Domed top of a saucer-shaped solar toy that children build by hand. Millimetres; x right, y to the nose, z up from the seam.
- Lower hull: outline radius 31.5 + 6.5 cos⁴ (angle from the nose, front half only), tail 22.4 wide to y = -32.6 at its corners, its rear face bowed out to y = -33.5 in the middle; pegs 2.4 x 3.6 at (±19, 17), (±24, -8).
- Wings, turning on x at z = 8.3, inward from x = ±28.8: shank 4.4, tapering 0.15 over 8.2, then barbed prongs for a 3.6 hole, 6 long.
- Mast at (0, -6.5): collar 8.2 x 1, top at z = 19.5; shank 4, same taper and length; barbed prongs for 3.8 x 6. Its key (1.8 wide, 2 deep, 3.8 reach, pointing forward) must stop at ±90°. Side load 3 N, 31 above the collar.
- Two pods, 13 across, axes x = ±18, z = 11.1, y = -14.5 to -34.9; pegs 3 x 3.4 down from z = 4.4 at y = -18.5.
- Gearbox top, z = 3 at (0, 13): may lift 0.5 at most.
- Tail socket 4.4 x 2.4 at z = 1.4, mouth y = -37.8; ears 6.2 wide, y = -32.1 to -31. It lies in a saddle 8.6 wide, y = -34 to -32.3, up to z = 1.3.

One ABS moulding with 1.5 mm walls whose inside follows the outside, so that the humps don't become thick lumps.

The turning joints set the inner bosses. Each socket follows its shank's taper with 0.05 mm of play, so the long shank and not the prongs bears side loads. The socket then narrows for the prongs and opens at its end, where the barbs catch. Under the mast's collar a half-round recess has its straight edge 0.9 mm behind the axis. The 1.8 mm key therefore meets it after 90 degrees either way.

The wing sockets lie across the draw and take the two side slides. Their bosses are also cored from below.

The pods lie in open troughs of 6.7 mm radius, 0.2 mm clear at their widest, with peg holes drawn from above. A tube from the roof ends 0.3 mm over the gearbox. At the tail a small hood closes over the socket where it leaves the hull, and a notch under it leaves room for saddle and ears.

CAD program (CadQuery, mm):

```python
"""Upper shell."""

import math
import cadquery as cq

WALL, HULL_WALL, RIB_T = 1.2, 1.5, 1
DRAFT = 1
LEAD_IN = 0.3
PLAY = 0.15  # of running and sliding fits
CLOSE_PLAY = 0.05  # of the shanks that are turned by hand
SHANK_L, SHANK_TAPER = 8.2, 0.15  # the solid part of a turning peg, which bears its side loads
PRONG_L = 6
SEAT_L = 2.8  # the longest seat that is moulded without draft
SEAM_Z = 15
SAUCER_R = 31.5
NOSE_REACH = 6.5  # the plan is drawn out so far toward the nose
BAND_H = 3.2
RIM_RINGS = [(0, 0), (0.1, BAND_H), (0.5, 3.4), (1.7, 5.1), (2.1, 5.2)]
DOME_RINGS = [RIM_RINGS[-1], (3.6, 7.6), (6, 9.7), (9.4, 11.2), (13.5, 12.2)]
SKIRT_RINGS, SKIRT_START = [(1.9, 5), (3.1, 7.3), (4.2, 7.4), (3, 5)], 19  # a low panel on each rear quarter
BELT_END = 72
RIM_ROOM_RINGS = [(HULL_WALL, 0), (1.6, 2.3), (3.3, 4.3)]
DOME_ROOM_RINGS = [RIM_ROOM_RINGS[-1], (4.8, 6.7), (6.8, 8.4), (9.9, 9.8), (13.8, 10.7)]
POSTS = [(side * x, y, roof) for x, y, roof in ((19, 17, 8.8), (24, -8, 7.6)) for side in (-1, 1)]
POST_PEG_D = 2.4
POST_PEG_L = 3.6
KEEPER_Y, KEEPER_D, KEEPER_ROOF, KEEPER_GAP = 13, 4.4, 15.6, 0.3  # a tube that keeps the gearbox down
SPINE_PLANS = {
    0: [(10.9, -32.1), (11.4, -24), (14, -15), (19, -6), (20.4, 2), (18.6, 10), (15.6, 18), (12, 28), (0, 31.6)],
    12.4: [(10.6, -31.7), (11, -24), (13.4, -15), (18.2, -6), (19.4, 2), (17.6, 10), (14.6, 18), (11, 27), (0, 30.4)],
    19.4: [(10, -29.2), (9.6, -23), (8.6, -15), (7.6, -6), (7, 2), (6.6, 9), (6.6, 16), (5.6, 22), (0, 24.4)],
}
CROWN_R, CROWN_Y, CROWN_Z, SPINE_BLEND = 120, -7, 19, 2.4
BIG_PAD = (-20.4, 20, 16, 19.2, 3.4, 6)  # y, height, top diameter, foot diameter, depth, tilt
SMALL_PAD = (3.4, 20.5, 7.6, 12, 3, 0)
PAD_BLEND, ROOT_BLEND = 1.2, 1.5
COCKPIT_Y, COCKPIT_Z, COCKPIT_TILT = 21.4, 16.9, -10
COCKPIT_W, COCKPIT_L, COCKPIT_H, COCKPIT_SLOPE = 8.6, 5.4, 3.4, 25
VENT_X, VENT_Y, VENT_Z, VENT_W, VENT_L, VENT_TILT = 20.8, -4.6, 11.9, 2, 3, 14
TAIL_W, TAIL_Y, TAIL_ROOT_Y, TAIL_BOW = 22.4, -32.6, -20, 0.9
TAIL_CORNER = 1
TAIL_PANEL = [(3, 1), (11.5, 1), (11.5, 6.6), (5.4, 6.6), (3, BAND_H)]
TAIL_PANEL_L = 4
HOOD_W, HOOD_H, HOOD_Y, HOOD_L = 8.6, 4.6, -34, 2
SADDLE_L = 1.7
WING_Z, WING_SEAT_X = 8.3, 28.8
WING_BOSS = [(30.6, 15, 3), (28.9, 6.6, 11.7)]  # outer x, length and height of its foot and its top
WING_BOSS_W, WING_BOSS_CORNER, WING_BOSS_BLEND = 14, 3, 1.9
SPOT_FACE_L = 2.5
WING_SHANK_D, WING_PEG_D = 4.4, 3.6  # the step between them stops the wing
POD_X, POD_Y, POD_Z = 18, -18.5, 11.1
POD_R = 6.5
TROUGH_R, TROUGH_FRONT, TROUGH_REAR = POD_R + 0.2, 0.5, -20
COWL_R, COWL_H, COWL_END = 8.4, 0.5, 1.5
POD_PEG_D, POD_PEG_L = 3, 3.6
MAST_Y, MAST_Z = -6.5, 19.5
COLLAR_D = 8.2
COLLAR_H = 1
MAST_PEG_D, MAST_PRONG_D = 4, 3.8
KEY_W, KEY_R, KEY_H = 1.8, 3.8, 2  # a key under the collar ends the swivel
TYRE_D = 20
AXLE_Z = TYRE_D / 2
CASE_R = 7
CASE_WALL = 1
SOCKET_W = 4.4
SOCKET_H = 2.4
SOCKET_Z = 1.4
EAR_W = 6.2
POD_PLACES = [(side * POD_X, POD_Y, POD_Z) for side in (-1, 1)]
POD_SEATS = [(x, y, z - TROUGH_R) for x, y, z in POD_PLACES]


def downward(x=0, y=0, z=0):
    return cq.Location((x, y, z), (1, 0, 0), 180)


def along_x(x=0, y=0, z=0, side=1):
    return cq.Location((x, y, z), (0, 1, 0), side * 90)


def placed(body, *locations):
    """A copy of the body at each location."""
    return cq.Workplane(obj=cq.Compound.makeCompound([body.val().moved(location) for location in locations]))


def both_wings(body):
    """The body and its half turn about the z axis."""
    return body.union(body.rotate((0, 0, 0), (0, 0, 1), 180))


def new_edges(body, *parts):
    """The edges of a union that none of its parts had."""
    old = cq.Compound.makeCompound([edge for part in parts for edge in part.edges().vals()])
    return [
        edge
        for edge in body.edges().vals()
        if old.distance(cq.Vertex.makeVertex(*edge.positionAt(0.3).toTuple())) > 1e-3
    ]


def cone(bottom_r, top_r, height, z=0):
    return cq.Workplane(obj=cq.Solid.makeCone(bottom_r, top_r, height, cq.Vector(0, 0, z)))


def rounded(width, length, corner):
    return cq.Sketch().rect(width, length).vertices().fillet(corner)


def sloped_block(width, length, corner, depth, slope):
    """A rounded block with its top on z = 0, which widens downward."""
    spread = depth * math.tan(math.radians(slope))
    foot = rounded(width + 2 * spread, length + 2 * spread, corner + spread)
    return (
        cq.Workplane("XY")
        .placeSketch(rounded(width, length, corner), foot.moved(cq.Location((0, 0, -depth))))
        .loft(ruled=True)
    )


def turning_socket(shank_d, hole_d):
    """The hole of a turning peg, from z = 0 upward. It follows the shank's taper closely."""
    r, end = (shank_d + CLOSE_PLAY) / 2, SHANK_L + PRONG_L
    points = [(0, 0), (r, 0), (r - SHANK_TAPER / 2, SHANK_L), (hole_d / 2 + 0.04, SHANK_L), (hole_d / 2, end - SEAT_L),
              (hole_d / 2, end + 0.1), (0, end + 0.1)]
    return cq.Workplane("XZ").polyline(points).close().revolve(360, (0, 0, 0), (0, 1, 0))


def post(d, height):
    """A drafted boss on z = 0, d across at its tip."""
    return cone(d / 2 + height * math.tan(math.radians(DRAFT)), d / 2, height)


def bore(d, depth, flare=0.2):
    """A hole from z = 0 upward: a tapered lead-in, then a straight seat that grips."""
    mouth = max(depth - SEAT_L, 0.2)
    points = [(0, 0), (d / 2 + flare, 0), (d / 2, mouth), (d / 2, depth), (0, depth)]
    return cq.Workplane("XZ").polyline(points).close().revolve(360, (0, 0, 0), (0, 1, 0))


def ring(inset, z):
    """The saucer's plan: round behind the wings, egg-shaped before them."""
    points = []
    for degrees in range(180, 540, 15):
        angle = math.radians(degrees)
        radius = SAUCER_R - inset + NOSE_REACH * max(math.cos(angle), 0) ** 4
        points.append((-radius * math.sin(angle), radius * math.cos(angle)))
    return cq.Workplane("XY", origin=(0, 0, z)).spline(points, periodic=True, makeWire=True).val()


def rings(table):
    return [ring(inset, z) for inset, z in table]


def rear_belt(table, start):
    """A raised belt on each rear quarter of the hull, from start degrees behind the wings to the tail."""
    return (
        cq.Workplane("XZ")
        .polyline([(SAUCER_R - inset, z) for inset, z in table])
        .close()
        .revolve(BELT_END - start, (0, 0, 0), (0, 1, 0))
        .rotate((0, 0, 0), (0, 0, 1), -BELT_END)
        .mirror("YZ", union=True)
    )


def tail_plan(inset, z):
    """The tail's plan, with its bowed rear face."""
    x, y = TAIL_W / 2 - inset, TAIL_Y + inset
    plan = (
        cq.Workplane("XY", origin=(0, 0, z))
        .moveTo(-x, y)
        .threePointArc((0, y - TAIL_BOW), (x, y))
        .lineTo(x, TAIL_ROOT_Y)
        .lineTo(-x, TAIL_ROOT_Y)
        .close()
    )
    return plan.val().fillet2D(TAIL_CORNER, plan.vertices("<Y").vals())


def spine(inset):
    """The raised back from the nose to the faceted tail, under a spherical crown."""
    plans = []
    for z, (corner, *flank, shoulder, nose) in SPINE_PLANS.items():
        right = [(corner[0] - inset, corner[1] + inset), *[(x - inset, y) for x, y in flank], (shoulder[0] - inset, shoulder[1] - inset)]
        left = [(-x, y) for x, y in reversed(right)]
        plans.append(
            cq.Workplane("XY", origin=(0, 0, max(z - 0.6 * inset, 0)))
            .spline([*right, (0, nose[1] - inset), *left])
            .threePointArc((0, right[0][1] - TAIL_BOW), right[0])
            .close()
            .val()
        )
    ball = cq.Workplane(cq.Plane((0, CROWN_Y, CROWN_Z - CROWN_R), (0, 0, 1), (1, 0, 0))).sphere(CROWN_R - inset)
    body = cq.Workplane(obj=cq.Solid.makeLoft(plans, True)).intersect(ball)
    crown_edge = max(body.faces("%SPHERE").edges().vals(), key=lambda e: e.Length())
    return body.newObject([crown_edge]).fillet(SPINE_BLEND - inset)


def pad(y, z, top_d, foot_d, depth, tilt, inset):
    """A round raised pad on the spine."""
    return (
        cone(foot_d / 2 - inset, top_d / 2 - inset, depth, -inset - depth)
        .faces(">Z")
        .edges()
        .fillet(PAD_BLEND)
        .rotate((0, 0, 0), (1, 0, 0), tilt)
        .translate((0, y, z))
    )


def cockpit(inset):
    return (
        sloped_block(COCKPIT_W - 1.5 * inset, COCKPIT_L - 1.5 * inset, 2 - inset / 2, COCKPIT_H, COCKPIT_SLOPE)
        .faces(">Z")
        .edges()
        .fillet(PAD_BLEND)
        .translate((0, 0, -inset))
        .rotate((0, 0, 0), (1, 0, 0), COCKPIT_TILT)
        .translate((0, COCKPIT_Y, COCKPIT_Z))
    )


def wing_boss(inset):
    """The shoulder that the right wing plugs into."""
    plans = [
        rounded(WING_BOSS_W, length - 2 * inset, WING_BOSS_CORNER - inset).moved(
            cq.Location((x - inset - WING_BOSS_W / 2, 0, z - inset))
        )
        for x, length, z in WING_BOSS
    ]
    return (
        cq.Workplane("XY")
        .placeSketch(*plans)
        .loft(ruled=True)
        .faces(">Z")
        .edges()
        .fillet(WING_BOSS_BLEND - inset)
    )


def trough(radius):
    """The open-topped bed of a pod."""
    length, height = TROUGH_FRONT - TROUGH_REAR, CROWN_Z - POD_Z + 2
    top_r = radius + height * math.tan(math.radians(3 * DRAFT))
    walls = (
        cq.Workplane("XY", origin=(0, (TROUGH_FRONT + TROUGH_REAR) / 2, 0))
        .slot2D(length + 2 * radius, 2 * radius, 90)
        .workplane(offset=height)
        .slot2D(length + 2 * top_r, 2 * top_r, 90)
        .loft(ruled=True)
    )
    diagonal = radius * math.sqrt(0.5)
    bed = (
        cq.Workplane("XY")
        .moveTo(0, TROUGH_FRONT + radius)
        .threePointArc((diagonal, TROUGH_FRONT + diagonal), (radius, TROUGH_FRONT))
        .lineTo(radius, TROUGH_REAR)
        .threePointArc((diagonal, TROUGH_REAR - diagonal), (0, TROUGH_REAR - radius))
        .close()
        .revolve(180, (0, 0, 0), (0, 1, 0))
    )
    return walls.union(bed)


def cowl():
    """A low lip round the front of each pod's bed."""
    lip = cone(COWL_R + 0.6, COWL_R - 0.6, 4 * BAND_H, -2 * BAND_H).translate((0, TROUGH_FRONT, 0))
    front = cq.Workplane("XY", origin=(0, POD_Y + COWL_END, 0)).box(
        2 * SAUCER_R, SAUCER_R, 2 * CROWN_Z, centered=(True, False, True)
    )
    dome = cq.Solid.makeLoft(rings([DOME_RINGS[0], *[(inset, z + COWL_H) for inset, z in DOME_RINGS[1:]]]))
    return placed(lip, *[cq.Location(place) for place in POD_PLACES]).intersect(front).intersect(dome)


def socket_notch():
    """The way through the tail for the base's saddle and the socket, and the room of the socket's ears."""
    top = SOCKET_Z + SOCKET_H / 2 + 0.1
    tail = cq.Workplane("XY", origin=(0, TAIL_Y, 0))
    saddle = tail.box(HOOD_W + 0.2, 2 * HOOD_L + 1, SOCKET_Z, centered=(True, True, False))
    socket = tail.box(SOCKET_W + 0.2, 2 * HOOD_L + 1, top, centered=(True, True, False))
    ears = cq.Workplane("XY", origin=(0, HOOD_Y + SADDLE_L, 0)).box(
        EAR_W + 0.4, HOOD_L, top, centered=(True, False, False)
    )
    return saddle.union(socket).union(ears)


def wing_hole(side):
    """The spot face, which leads a wing's peg in, and its socket."""
    hole = cone(
        WING_SHANK_D / 2 + LEAD_IN, (WING_SHANK_D + CLOSE_PLAY) / 2, SPOT_FACE_L, -SPOT_FACE_L
    ).union(turning_socket(WING_SHANK_D, WING_PEG_D))
    return placed(hole, along_x(side * WING_SEAT_X, 0, WING_Z, -side))


def wing_socket_boss():
    # the boss round the right wing's socket, cored from below across the prongs
    width, length = WING_SHANK_D + PLAY + 2 * RIB_T, SHANK_L + PRONG_L
    end = cq.Plane((WING_SEAT_X - length, 0, WING_Z), (0, 1, 0), (1, 0, math.tan(math.radians(DRAFT))))
    outline = (
        cq.Workplane(end)
        .moveTo(-width / 2, 0)
        .threePointArc((0, -width / 2), (width / 2, 0))
        .lineTo(width / 2 + 0.15, width + 1)
        .lineTo(-width / 2 - 0.15, width + 1)
        .close()
        .val()
    )
    boss = cq.Workplane(obj=cq.Solid.extrudeLinear(outline, [], cq.Vector(length + SPOT_FACE_L, 0, 0)))
    core = (
        cq.Workplane("XY", origin=(WING_SEAT_X - SHANK_L - PRONG_L / 2, 0, WING_Z - width))
        .placeSketch(rounded(PRONG_L - 2 * RIB_T, WING_PEG_D - 0.4, 0.5))
        .extrude(3 * width, taper=DRAFT)
    )
    return boss.cut(core)


def mast_hole():
    """The seat of the mast's collar, the half-round recess that its key swings in, and its socket."""
    seat = downward(0, MAST_Y, MAST_Z - COLLAR_H)
    front = cq.Workplane("XY", origin=(0, MAST_Y - KEY_W / 2, MAST_Z)).box(
        COLLAR_D, COLLAR_D, COLLAR_D, centered=(True, False, True)
    )
    recess = placed(cone(KEY_R + PLAY, KEY_R + 0.1, KEY_H + 0.1), seat).intersect(front)
    socket = (
        cone(COLLAR_D / 2 + LEAD_IN, COLLAR_D / 2 + PLAY, COLLAR_H, -COLLAR_H)
        .union(cone(MAST_PEG_D / 2 + LEAD_IN, MAST_PEG_D / 2 - LEAD_IN, 2 * LEAD_IN))
        .union(turning_socket(MAST_PEG_D, MAST_PRONG_D))
    )
    return recess.union(placed(socket, seat))


def shell_skin():
    """The upper shell's outside, with the holes that are formed from above."""
    hull = cq.Workplane(obj=cq.Solid.makeLoft(rings(RIM_RINGS), True)).union(cq.Solid.makeLoft(rings(DOME_RINGS)))
    back = spine(0)
    body = hull.union(back)
    root = max(new_edges(body, hull, back), key=lambda e: e.Length())
    body = body.newObject([root]).fillet(SPINE_BLEND)
    for hump in (pad(*BIG_PAD, 0), pad(*SMALL_PAD, 0), cockpit(0)):
        joined = body.union(hump)
        body = joined.newObject(new_edges(joined, body, hump)).fillet(ROOT_BLEND)
    bosses = both_wings(wing_boss(0))
    joined = body.union(bosses)
    roots = [
        edge
        for edge in new_edges(joined, body, bosses)
        if RIM_RINGS[-1][1] + 1 <= edge.positionAt(0.5).z <= CROWN_Z
    ]
    body = joined.newObject(roots).fillet(ROOT_BLEND)
    body = body.union(rear_belt(SKIRT_RINGS, SKIRT_START))
    body = body.union(cowl())
    # a low vent on each shoulder
    for side in (-1, 1):
        vent = sloped_block(VENT_W, VENT_L, 0.6, WALL, 30)
        body = body.union(placed(vent, cq.Location((side * VENT_X, VENT_Y, VENT_Z), (0, 1, 0), side * VENT_TILT)))
    # tail: band, two raised panels and the hood over the socket
    body = body.union(cq.Solid.makeLoft([tail_plan(0, 0), tail_plan(0.1, BAND_H)], True))
    panels = (
        cq.Workplane("XZ", origin=(0, TAIL_Y + TAIL_PANEL_L, 0))
        .polyline(TAIL_PANEL)
        .close()
        .extrude(2 * TAIL_PANEL_L)
        .mirror("YZ", union=True)
        .intersect(cq.Solid.makeLoft([tail_plan(0.15, 0), tail_plan(0.3, 2 * BAND_H + 1)], True))
    )
    body = body.union(panels)
    hood_top = HOOD_W / 2 - HOOD_H * math.tan(math.radians(2 * DRAFT))
    hood = (
        cq.Workplane("XZ", origin=(0, HOOD_Y + HOOD_L, 0))
        .polyline([(-HOOD_W / 2, 0), (HOOD_W / 2, 0), (hood_top, HOOD_H), (-hood_top, HOOD_H)])
        .close()
        .extrude(HOOD_L)
        .edges("|Y")
        .edges(">Z")
        .fillet(TAIL_CORNER)
    )
    body = body.union(hood)
    # beds and peg holes of the pods, and the mast's socket
    body = body.cut(placed(trough(TROUGH_R), *[cq.Location(place) for place in POD_PLACES]))
    body = body.cut(placed(cone(POD_PEG_D / 2 + 0.8, POD_PEG_D / 2 + 1.2, 2), *[cq.Location(seat) for seat in POD_SEATS]))
    body = body.cut(placed(bore(POD_PEG_D, POD_PEG_L), *[downward(*seat) for seat in POD_SEATS]))
    return body.cut(mast_hole())


def shell_room():
    # the upper shell's inside
    room = (
        cq.Workplane(obj=cq.Solid.makeLoft(rings(RIM_ROOM_RINGS), True))
        .union(cq.Solid.makeLoft(rings(DOME_ROOM_RINGS)))
        .union(spine(HULL_WALL))
        .union(pad(*BIG_PAD, HULL_WALL))
        .union(pad(*SMALL_PAD, HULL_WALL))
        .union(cockpit(HULL_WALL))
        .union(both_wings(wing_boss(HULL_WALL)))
        .cut(placed(trough(TROUGH_R + HULL_WALL), *[cq.Location(place) for place in POD_PLACES]))
    )
    # bosses for the pods, the mast, the wings and the base's pegs
    mast_seat = downward(0, MAST_Y, MAST_Z - COLLAR_H)
    room = (
        room.cut(placed(post(POD_PEG_D + 2 * WALL, POD_PEG_L), *[downward(*seat) for seat in POD_SEATS]))
        .cut(placed(post(MAST_PRONG_D + 2 * WALL, SHANK_L + PRONG_L), mast_seat))
        .cut(placed(post(2 * (KEY_R + WALL), KEY_H + WALL), mast_seat))
        .cut(both_wings(wing_socket_boss()))
    )
    for x, y, roof in POSTS:
        room = (
            room.cut(placed(post(POST_PEG_D + 2 * WALL, roof + 3), downward(x, y, roof + 3)))
            .union(bore(POST_PEG_D, POST_PEG_L + 0.1).translate((x, y, 0)))
            .union(post(POST_PEG_D - 0.4, roof).translate((x, y, 0)))
        )
    keeper_foot = AXLE_Z - SEAM_Z + CASE_R + CASE_WALL + KEEPER_GAP
    keeper = placed(post(KEEPER_D, KEEPER_ROOF + 1 - keeper_foot), downward(0, KEEPER_Y, KEEPER_ROOF + 1))
    keeper_core = post(KEEPER_D - 2 * RIB_T - 0.4, KEEPER_ROOF - keeper_foot).translate((0, KEEPER_Y, keeper_foot))
    return room.cut(keeper).union(keeper_core).union(socket_notch())


result = shell_skin().cut(shell_room()).cut(wing_hole(-1)).cut(wing_hole(1))
```
